Behind each of two front doors, a fixed rim must meet the door's foam seal, so that a cabinet of hazardous liquids, extracted at 300 m³/h, draws little air past its doors. The frame offers one flat front plane, and the seal, 8 wide and 6 thick, has its free face 17 in front of that plane and should be squeezed by 2; its centre line runs upright 346 from the cabinet's middle, and level at 160 and 740 above the floor, inward to 17 from the middle. A cover strip 30 wide on the middle line must stay clear, as must the rear corner of the door's hinge edge, which sweeps a radius of 10 about an axis 372 from the middle; 80 rims are needed a year.

What the seal needs is an unbroken edge on three sides of the door. I fold it from one strip of 304 sheet, 2 thick and 19 wide, into a U that is 582 high with legs of 330, and weld it on edge to the frame. Two bends with an inside radius of 2 replace corner joints that could leak.

The width sets the squeeze: the edge stands 19 in front of the frame and the foam's face 17, so it sinks in by 2. A 2 mm edge on foam 8 wide leaves 3 on either side for a door that hangs a little off its place.

The legs end 17 from the middle, 2 short of the cover strip. Between the ends of both rims there remain two openings of 34 x 19, about 1300 mm² together, which admit some room air. The U is symmetrical, so one part fits both doors.

The part in build123d (millimetres):

```python
"""Door jamb: the rim behind one front door. Stands on edge on the frame's front plane, and reaches into the hollow of the door.
The origin is the middle of the upright's outer face: 347 from the cabinet's middle, 450 above the floor and 9.5 in front of the frame.
x runs across the strip's width, y up, and z along the legs toward the cabinet's middle."""

from build123d import *

UP, DOWN, RIGHT, LEFT, BACK, FRONT = (Vector(v) for v in ((0, 0, 1), (0, 0, -1), (1, 0, 0), (-1, 0, 0), (0, 1, 0), (0, -1, 0)))
SHEET = 2  # inside bend radius: one thickness
JAMB = (19, 582, 330)


def raised(spots, z):
    return [spot * Pos(0, 0, z) for spot in spots]


HERE = [Location()]


def block(x, y, z, mode=Mode.ADD):
    """Each side is a pair of limits, or a width about the middle."""
    spans = [side if isinstance(side, tuple) else (-side / 2, side / 2) for side in (x, y, z)]
    with Locations(tuple(sum(span) / 2 for span in spans)):
        Box(*(abs(b - a) for a, b in spans), mode=mode)


def prism(sketch, low, high, at=HERE, mode=Mode.ADD):
    with Locations(*raised(at, low)):
        add(extrude(sketch, high - low, dir=UP, mode=Mode.PRIVATE), mode=mode)


def fold(width, height, depth, sides="NESW", lip=0, sheet=SHEET):
    """A tray with its outer face on z = 0 and flanges toward +z. N and S close the corners and carry the return lips."""
    outer, gap = 2 * sheet, 0.4
    ways = {"N": BACK, "E": RIGHT, "S": FRONT, "W": LEFT}
    edge = {"N": height / 2, "E": width / 2, "S": height / 2, "W": width / 2}
    flat = {side: edge[side] - outer * (side in sides) for side in ways}
    block((-flat["W"], flat["E"]), (-flat["S"], flat["N"]), (0, sheet))
    for side, before, after in zip("NESW", "WNES", "ESWN"):
        if side not in sides:
            continue
        at = [Plane(origin=(0, 0, 0), x_dir=ways[side], z_dir=ways[after]).location]
        returned = lip if side in "NS" else 0
        with BuildSketch() as bends:
            for level, turned in ((outer, -90), (depth - outer, 0))[:2 if returned else 1]:
                with Locations(Pos(flat[side], level) * Rot(0, 0, turned)):
                    add(quarter_ring(sheet, outer))
            if returned:
                with Locations((flat[side], depth)):
                    Rectangle(returned - outer, sheet, align=Align.MAX)
        prism(bends.sketch, -flat[before], flat[after], at)
        with BuildSketch() as wall:
            with Locations((edge[side] - sheet, outer)):
                Rectangle(sheet, depth - outer * (2 if returned else 1), align=Align.MIN)
        start, end = (edge[n] - (sheet + gap) * (n in sides and side in "EW") for n in (before, after))
        prism(wall.sketch, -start, end, at)


def quarter_ring(inner, outer):
    with BuildSketch() as bend:
        Circle(outer)
        Circle(inner, mode=Mode.SUBTRACT)
        Rectangle(outer, outer, align=Align.MIN, mode=Mode.INTERSECT)
    return bend.sketch


with BuildPart() as jamb:
    fold(*JAMB, "NS")

result = jamb.part
```
